Three uprights on a robot's deck carry its electrics panel, main breaker and stop button; with one robot a year, three are needed. The deck is 4 mm thick with a 6.6 mm hole under each. Heights are from the deck's top. Two uprights hold the panel on their rear face, at 78 and 293 mm. The two on the right hold the stop button's bracket on their right face, at 273 and 303 mm; one of these also holds the breaker's bracket there, at 103 and 168 mm. The left one holds a cable clip on its left face at 168 mm. All these take M4 screws, and the panel reaches 313 mm. A hard slap on the button pushes each right upright with some 50 N at the top.

All the fixing points can share one drilling pattern, so the three posts are alike and fit anywhere. The M4 threads go right through, which lets the left post take its clip from the other side. Fore-and-aft holes and side holes lie at different heights and don't meet.

Square bar gives flat faces for brackets without machining. At 15 mm it leaves a full 15 mm of thread for each M4 screw. The post is sawn to 313 mm, level with the panel's top.

One M6 thread, 24 mm deep, holds the foot from below. The slap tips the post with 50 N × 313 mm = 16 N m, or 2.1 kN on that screw over half the post's width. The post itself sees about 28 MPa, little for 6061.

The model, in build123d:

```python
"""Post."""

from functools import cache
from build123d import *

COARSE = {2: 0.4, 3: 0.5, 4: 0.7, 5: 0.8, 6: 1, 8: 1.25, 10: 1.5}  # ISO metric pitches
RIGHT = (1, 0, 0)
BACK = (0, -1, 0)
ON, UNDER = (Align.CENTER, Align.CENTER, Align.MIN), (Align.CENTER, Align.CENTER, Align.MAX)


def facing(point, way, x=None):
    """A place at point whose z runs along way."""
    return Location(Plane(point, x_dir=x, z_dir=way))


def under(points, z=0):
    return [Pos(*p, z) * Rot(180, 0, 0) for p in points]


DECK_Z = 222
POST = 15
POST_TOP = 535
POST_HOLES_Z, POST_SIDE_HOLES_Z = (300, 515), (325, 390, 495, 525)


def drilled(places, d, deep):
    with Locations(*places):
        Cylinder(d / 2, deep, align=UNDER, mode=Mode.SUBTRACT)


def tapped(places, m, deep):
    """Blind threads, drilled three pitches deeper."""
    drilled(places, m, deep)
    drilled(places, m - COARSE[m], deep + 3 * COARSE[m])


@cache
def make_post():
    with BuildPart() as post:
        Box(POST, POST, POST_TOP - DECK_Z, align=ON)
        tapped(under([(0, 0)]), 6, 24)
        drilled([facing((0, -POST / 2, z - DECK_Z), BACK) for z in POST_HOLES_Z], 4, POST)  # M4
        drilled([facing((POST / 2, 0, z - DECK_Z), RIGHT) for z in POST_SIDE_HOLES_Z], 4, POST)  # M4
    return post.part


result = make_post()
```
